This member carries a sheet lifter's hook load from the lifting lug to two uprights.

Measured from the main beam's top face and its middle:
- Uprights: hollow, 80 mm square, centred 270 mm either side of the middle, and shut at the foot. Their heads slope at 45°, from 350 mm high at the outer face to 270 mm at the inner face.
- Lug: stands on a foot plate 56 mm wide and 320 mm long, which lies centred on this member's top face at 350 mm.
- Below it, the cover of a pump box needs 250 mm of free height when it is taken off.
- Load: 9.0 kN upward at the middle.
- All joints are welded shut, and the frame is then painted.
- Output: 200 a year.

Taken as simply held at the uprights, the member sees 9.0 kN × 540 mm / 4, or 1.2 kN m. An 80 × 80 × 4 tube of S235 has about 28 cm³, which gives 43 N/mm². The stiff corners lower that further.

The tube matches the uprights, so both ends are mitred at 45°: 620 mm long on top and 460 mm below. Its flat top is 68 mm wide between the corner radii and takes the 56 mm foot plate with room for a weld on each side. The underside lies at 270 mm, 20 mm above what the cover needs.

The last weld would shut hot air inside the bridge, which could blow through the molten seam. A 5 mm hole in the middle of the underside lets it out. That face is pressed, not stretched, when the hook pulls.

CAD program (build123d, mm):

```python
"""Bridge top. The origin is the tube's centre, 310 above the main beam's top face; the tube runs along y."""

from build123d import *

BEAM = 80
BEAM_WALL = 4
BEAM_R = 6
BRIDGE_L = 620
VENT_D = 5


def tube_section(plane, width, height, wall, radius):
    with BuildSketch(plane) as section:
        RectangleRounded(width, height, radius)
        RectangleRounded(width - 2 * wall, height - 2 * wall, radius - wall, mode=Mode.SUBTRACT)
    return section.sketch


with BuildPart() as top:
    extrude(tube_section(Plane.XZ, BEAM, BEAM, BEAM_WALL, BEAM_R), BRIDGE_L / 2 + BEAM_WALL, both=True)
    for end in (-1, 1):
        split(bisect_by=Plane((0, end * (BRIDGE_L - BEAM) / 2, 0), z_dir=(0, end, -1)), keep=Keep.BOTTOM)
    with Locations((0, 0, -BEAM / 2)):
        Hole(VENT_D / 2, BEAM_WALL)  # vents the bridge while it is welded

result = top.part
```
